We make our own cylinder for lifting a training excavator's boom. This part closes the barrel's lower end and hinges it to the turret.

Zero is the hinge pin's axis. The barrel, 45 mm outside and 32 inside, begins 32 mm from it and is welded on. The rod's end lands on the closed floor at 36 mm, which stops the inward stroke. The 16 mm pin turns in a bought bush, 20 mm outside and 25 long. Bosses 30 mm across stand on each side of the eye, 26 mm apart, on two cheeks 62 mm apart. The cylinder swings between them.

Design for 240 bar in the barrel, which is 19.3 kN. Forty a year, painted, in sand and oil.

I make eye and barrel closure in one piece, so that the only weld in the load path is the one to the barrel. The body is turned to the barrel's 45 mm, with a half ball round the pin so that it can swing.

Two flats bring the eye to 25 mm, which leaves 0.5 mm to each boss. They run to 20 mm from the pin, 5 mm past the bosses' edge, and beyond them the full 45 mm still passes between the cheeks. Beside the bush, the round body between the flats leaves about 560 mm², or 34 MPa.

A spigot of 31.7 mm, from 32 to 36 mm, centres the barrel, and its flat end is the stop. A 1.5 mm bevel at the joint takes the weld: about 205 mm² all round. The spigot doesn't seal, so oil presses the joint apart out to the weld's root, 42 mm across: with the piston against the gland that is 33.3 kN at 240 bar, so 162 MPa. S355 welds well and bears that, at under half its yield, which is 335 MPa in a bar this thick. The 20 mm eye is reamed after welding, since heat would pull it out of round.

The model, in build123d:

```python
"""Heavy base."""

from collections import namedtuple
from functools import cache
from math import atan2, cos, degrees, dist, radians, sin, tan
from build123d import *

Bore = namedtuple("Bore", "at along d depth pitch blind sink seat", defaults=(0, False, 0, False))
YN = (0, -1, 0)
UP = (0, 0, 1)
SIDES = (-1, 1)
LEAD_IN = 0.5
Joint = namedtuple("Joint", "pin stud thread tail bush flange bush_l head head_h")  # stud: the pin's thread; thread: that of the cylinder's rod
BIG = Joint(16, 10, 12, 18, 20, 26, 16, 21, 6)
Tube = namedtuple("Tube", "bore od rod gland eye_w ball shank joint")
HEAVY = Tube(32, 45, 18, 36, 25, 36, 20, BIG)
SHOULDER, BARREL_FROM, BASE_FLOOR, BEVEL = 20, 32, 36, 1.5


def polar(r, angle, origin=(0, 0)):
    return (origin[0] + r * cos(radians(angle)), origin[1] + r * sin(radians(angle)))


def heading(a, b):
    return degrees(atan2(b[1] - a[1], b[0] - a[0]))


def turn_at(a, b, c):
    """Degrees that the way a, b, c turns to the left at b."""
    return (heading(b, c) - heading(a, b) + 180) % 360 - 180


HANGING = (Align.CENTER, Align.CENTER, Align.MAX)


def banded(runs):
    """A face bounded by straight runs, with a tangent arc from each to the next."""
    with BuildSketch() as sketch:
        with BuildLine():
            for (start, end), (following, _) in zip(runs, runs[1:] + runs[:1]):
                Line(start, end)
                if dist(end, following) > 1e-6:
                    TangentArc(end, following, tangent=Vector(end) - Vector(start))
        make_face()
    return sketch.sketch


def rounded(corners):
    """A polygon of corners (x, y) or (x, y, radius)."""
    ring = list(zip(corners[-1:] + corners[:-1], corners, corners[1:] + corners[:1]))
    back = [b[2] * tan(radians(abs(turn_at(a, b, c))) / 2) if len(b) > 2 else 0 for a, b, c in ring]
    return banded([(polar(t, heading(b, c), b), polar(u, heading(c, b), c)) for (_, b, c), t, u in zip(ring, back, back[1:] + back[:1])])


def half_section(corners):
    """Corners (r, z), to be revolved about z."""
    return Plane.XZ * rounded(corners)


def hole_section(b):
    """Mouth, wall, the tap's run-out and the drill's point."""
    r, core, floor = b.d / 2, (b.d - b.pitch) / 2, b.depth + 2 * b.pitch
    mouth = [(0, 0), (b.sink / 2, 0), (r, b.sink / 2 - r)] if b.sink else [(0, 0), (r, 0)]
    runout = [(core, b.depth), (core, floor)] if b.pitch else []
    return mouth + [(r, b.depth)] + (runout + [(0, floor + core / tan(radians(59)))] if b.blind else [(0, b.depth)])


@cache
def hole_shape(b):
    return Solid.revolve(half_section(hole_section(b)).face(), 360, Axis.Z)


def drill(bores):
    """Cuts jig holes into the part that is being built."""
    if bores:
        add([hole_shape(b._replace(at=0, along=0)).moved(Location(Plane(b.at, z_dir=b.along))) for b in bores], mode=Mode.SUBTRACT)


def block(w, l, z0, z1, at=(0, 0), r=0, mode=Mode.ADD):
    """A prism along z, its upright edges rounded, in the part that is being built."""
    corners = [(at[0] + a * w / 2, at[1] + b * l / 2, r) for a, b in ((-1, -1), (1, -1), (1, 1), (-1, 1))]
    extrude(Pos(0, 0, z0) * rounded(corners), z1 - z0, dir=UP, mode=mode)


def eye_bores(tube):
    return [Bore((0, tube.eye_w / 2, 0), YN, tube.joint.bush, tube.eye_w)]


def flats(tube, up_to):
    """The two flats and the bush's seat of an eye at the origin, in the part that is being built."""
    for s in SIDES:
        block(2 * tube.od, tube.od, -tube.od, up_to, (0, s * (tube.eye_w + tube.od) / 2), mode=Mode.SUBTRACT)
    drill(eye_bores(tube))


def base_section(tube):
    """From the pin: weld bevel, and the spigot that centres it in the barrel."""
    q, spigot = tube.od / 2, tube.bore / 2 - 0.15
    return [(0, 0), (q, 0), (q, BARREL_FROM - BEVEL), (q - BEVEL, BARREL_FROM), (spigot, BARREL_FROM), (spigot, BASE_FLOOR - LEAD_IN), (spigot - LEAD_IN, BASE_FLOOR), (0, BASE_FLOOR)]


tube = HEAVY

with BuildPart() as part:
    Sphere(tube.od / 2, arc_size2=0, align=HANGING)
    revolve(half_section(base_section(tube)), Axis.Z)
    flats(tube, SHOULDER)

result = part.part
```
